A servo's last gear turns the horn with 1.96 N m while a pushrod pulls 98 N sideways at the shaft's tip. From its underside, z = 0, it runs in two 6 × 10 × 3 mm bearings. The lower, at z 0 to 3, has its inner ring on a fixed post; the upper, at z 9.7 to 12.7, has its outer ring in the cover. A ten-tooth steel pinion, module 0.5, 20°, +0.4 shift, drives it from 10.75 mm away over z 2.55 to 6.9. Above that, a wheel reaches within 3.51 mm of the axis up to z 9.1. The horn needs a 25-tooth spline, 5.8 to 6.0 mm across, from z 13.8 to about 18, and an M3 screw. Cover blocks above z 6.9 have cradles for a 3 mm round stop at 5.8 mm radius, ±94° from the side opposite the pinion. A nylon key, 5.09 × 3.29 × 2.8 mm, pressed in, links a position sensor from below at z 3.3. Annual need: 30,000.

The mesh carries 1.96/0.00825 = 238 N, and its flanks about 1,870 MPa, so I use 16MnCr5, case-hardened. Metal injection moulding forms spline, stop pin and key socket together and keeps their angles aligned. Turning, hobbing and grinding finish the rest.

There are 33 teeth with −0.4 shift on a 4 mm face. Under them an 11.8 mm skirt holds the lower bearing's outer ring in a 9.994 mm pocket. The upper journal is 5.99 mm, so the inner ring slides on and no press force crosses the balls.

The hub is 6.6 mm, nearly the most that fits beside the neighbouring wheel. A core inside it and a groove round it even out the walls. The shaft is weakest at the spline's 5.35 mm root over the M3 thread, at about 72 MPa in torsion.

The stop pin, 3 mm across and 2.5 high, takes 338 N at 172 MPa. Its arc ends 4° past the axis on each side, still 3.1 mm clear of the neighbouring wheel.

The part in build123d (millimetres):

```python
"""Output gear."""

import math
from build123d import *

DRAFT = 1
LEAD_IN = 0.3
STAGES = {1: (0.3, 9, 46), 2: (0.3, 11, 49), 3: (0.4, 10, 35), 4: (0.5, 10, 33)}
PRESSURE_ANGLE, SHIFT = 20, 0.4  # pinions are shifted out, wheels in
BACKLASH = {0.3: 0.025, 0.4: 0.015, 0.5: 0.02}  # a gear's share, by module, as hobbed: hardening and plating take some of it
TOPPING = 0.1  # modules taken off the pinions' tips, which keeps their land
END_PLAY = 0.2
EDGE = 0.1  # chamfer of the small turned pieces
Z_OUTPUT, SKIRT_D, SKIRT_H, OUTPUT_B, OUTPUT_HUB_D = 23.2, 11.8, 2.5, 4, 6.6  # the skirt holds the lower bearing
BEARING_D = 10
BEARING_B = 3
Z_UPPER_BEARING = 32.9
METAL_GRIP = 0.006
JOURNAL_D = 5.99
Z_SPLINE, SPLINE_H, SPLINE_D, SPLINE_TEETH = 37, 4.1, 5.9, 25
SPLINE_ROOT_D, SPLINE_CHAMFER, SPLINE_CHAMFER_H = 5.35, 0.3, 0.75
SPLINE_LAND, SPLINE_ROOT_LAND = 0.12, 0.1  # straight V flanks between them
HORN_THREAD, HORN_THREAD_L, HORN_DRILL_D, HORN_DRILL_L, HORN_SINK_D = 3, 5, 2.5, 6.5, 3.3
RELIEF_D, RELIEF_H = 8.5, 0.3  # clears the lower bearing's inner ring
KEY_L = 5
KEY_W = 3.2
KEY_H = 2.8
STOP_R, STOP_D, STOP_H = 5.8, 3, 2.5  # the stop pin is one with the gear
GROOVE_R, GROOVE_W, GROOVE_H, GROOVE_ARC, HUB_CORE_D, HUB_CORE_H = 4.85, 2.4, 1.8, 270, 3, 3.4  # cored to even walls
Z_AXIS = (0, 0, 1)
UP = (Align.CENTER, Align.CENTER, Align.MIN)
OUTPUT_L = Z_SPLINE + SPLINE_H - Z_OUTPUT
OUTPUT_RIM = SKIRT_H + OUTPUT_B


def level(z):
    return Plane.XY.offset(z)


def polar(r, degrees):
    return (r * math.cos(math.radians(degrees)), r * math.sin(math.radians(degrees)))


def half_section(points):
    """A closed (r, z) outline to revolve about z."""
    with BuildSketch(Plane.XZ) as section:
        with BuildLine():
            Polyline(points, close=True)
        make_face()
    return section.sketch


def wheel_of(stage):
    return STAGES[stage][0], STAGES[stage][2], -SHIFT


def tip_d(m, teeth, shift):
    return m * (teeth + 2 + 2 * shift - (2 * TOPPING if shift > 0 else 0))


def root_d(m, teeth, shift):
    return m * (teeth - 2.5 + 2 * shift)


def flank_start(m, teeth, shift):
    """Radius at which the involute leaves the rounded root."""
    return max(m * teeth / 2 * math.cos(math.radians(PRESSURE_ANGLE)), root_d(m, teeth, shift) / 2 + 0.15 * m)


def half_tooth(m, teeth, shift, r):
    """Half the angle that an involute tooth takes up at radius r."""
    alpha = math.radians(PRESSURE_ANGLE)
    here = math.acos(min(1, m * teeth / 2 * math.cos(alpha) / r))
    thick = m * (math.pi / 2 + 2 * shift * math.tan(alpha)) - BACKLASH[m]
    return math.degrees(thick / (m * teeth) + math.tan(alpha) - alpha - math.tan(here) + here)


def toothed(m, teeth, shift):
    """Section of a spur gear with a tooth on +x; the tips stand a little proud, since the blank gives them their size."""
    r0, r1, pitch = flank_start(m, teeth, shift), tip_d(m, teeth, shift) / 2 + 0.05 * m, 360 / teeth
    flank = [(r, half_tooth(m, teeth, shift, r)) for r in (r0 + (r1 - r0) * f for f in (0, 0.1, 0.3, 0.6, 1))]
    rise, fall = [polar(r, -a) for r, a in flank], [polar(r, a) for r, a in flank]
    with BuildLine() as tooth:
        Spline(rise)
        Line(rise[-1], fall[-1])
        Spline(fall)
        ThreePointArc(fall[0], polar(root_d(m, teeth, shift) / 2, pitch / 2), polar(r0, pitch - flank[0][1]))
    with BuildSketch() as section:
        make_face([edge.rotate(Axis.Z, k * pitch) for k in range(teeth) for edge in tooth.edges()])
    return section.sketch


def output_outline(stock=0.0):
    """Outside of the output gear's blank: skirt, wheel, hub, journal, spline; stock lies on the wheel's rim and the journal."""
    r, hub, journal, spline = tip_d(*wheel_of(4)) / 2 + stock, OUTPUT_HUB_D / 2, JOURNAL_D / 2 + stock, SPLINE_D / 2
    skirt, seat, foot, slope = SKIRT_D / 2, Z_UPPER_BEARING - END_PLAY - Z_OUTPUT, Z_SPLINE - Z_OUTPUT, math.tan(math.radians(DRAFT))
    return [(skirt - EDGE, 0), (skirt, EDGE), (skirt + slope * SKIRT_H, SKIRT_H), (r - EDGE, SKIRT_H), (r, SKIRT_H + EDGE),
            (r, OUTPUT_RIM - EDGE), (r - EDGE, OUTPUT_RIM), (hub + slope * (seat - OUTPUT_RIM), OUTPUT_RIM), (hub, seat), (journal, seat),
            (journal, foot - LEAD_IN), (spline, foot), (spline, OUTPUT_L - SPLINE_CHAMFER_H), (spline - SPLINE_CHAMFER, OUTPUT_L)]


def bearing_pocket(stock=0.0):
    """The lower bearing's pocket in the output gear, (r, z) from its mouth to its shoulder."""
    r = (BEARING_D - METAL_GRIP) / 2 - stock
    return [(r + LEAD_IN, 0), (r, LEAD_IN), (r, BEARING_B)]


def spline_grooves():
    """The V grooves between the spline's teeth; each runs on past the tips along its flanks."""
    tip = Vector(polar(SPLINE_D / 2, 180 / SPLINE_TEETH - math.degrees(SPLINE_LAND / SPLINE_D)))
    root = Vector(SPLINE_ROOT_D / 2, SPLINE_ROOT_LAND / 2)
    mouth = tip + (tip - root) * 0.1
    with BuildSketch() as grooves:
        with PolarLocations(0, SPLINE_TEETH):
            Polygon((root.X, -root.Y), (mouth.X, -mouth.Y), (mouth.X, mouth.Y), (root.X, root.Y), align=None)
    return grooves.sketch


def output_blank(stock=0.0):
    """The output gear before its teeth and thread are cut. One mould forms the stop pin and the key's socket, and so keeps them in line."""
    ceiling = BEARING_B + RELIEF_H
    with BuildPart() as blank:
        revolve(half_section([*output_outline(stock), (0, OUTPUT_L), (0, ceiling), (RELIEF_D / 2, ceiling), (RELIEF_D / 2, BEARING_B),
                              *bearing_pocket(stock)[::-1]]), Axis.Z)
        extrude(level(Z_SPLINE - Z_OUTPUT) * spline_grooves(), SPLINE_H, dir=Z_AXIS, mode=Mode.SUBTRACT)
        # stop pin
        with Locations((STOP_R, 0, OUTPUT_RIM)):
            Cylinder(STOP_D / 2, STOP_H, align=UP)
        chamfer(blank.edges(Select.LAST).sort_by(Axis.Z)[-1], 2 * EDGE)
        # groove round the hub
        with BuildSketch(level(OUTPUT_RIM)):
            SlotArc(Edge.make_circle(GROOVE_R, start_angle=180 - GROOVE_ARC / 2, end_angle=180 + GROOVE_ARC / 2), GROOVE_W)
        extrude(amount=GROOVE_H, dir=(0, 0, -1), taper=2 * DRAFT, mode=Mode.SUBTRACT)
        # socket of the potentiometer key, and the hub's core above it
        with BuildSketch(level(ceiling)):
            SlotOverall(KEY_L, KEY_W)
        extrude(amount=KEY_H, mode=Mode.SUBTRACT)
        with BuildSketch(level(ceiling + KEY_H)):
            Circle(HUB_CORE_D / 2)
        extrude(amount=HUB_CORE_H, taper=2 * DRAFT, mode=Mode.SUBTRACT)
    return blank.part


thread, drill, end = HORN_THREAD / 2, HORN_DRILL_D / 2, OUTPUT_L - HORN_DRILL_L
with BuildPart() as gear:
    add(output_blank())
    extrude(toothed(*wheel_of(4)), OUTPUT_L, dir=Z_AXIS, mode=Mode.INTERSECT)
    # horn screw's hole: countersink, thread, tap drill
    revolve(half_section([(0, OUTPUT_L), (HORN_SINK_D / 2, OUTPUT_L), (thread, OUTPUT_L - HORN_SINK_D / 2 + thread), (thread, OUTPUT_L - HORN_THREAD_L),
                          (drill, OUTPUT_L - HORN_THREAD_L), (drill, end), (0, end - drill * math.tan(math.radians(20)))]), Axis.Z, mode=Mode.SUBTRACT)

result = gear.part
```
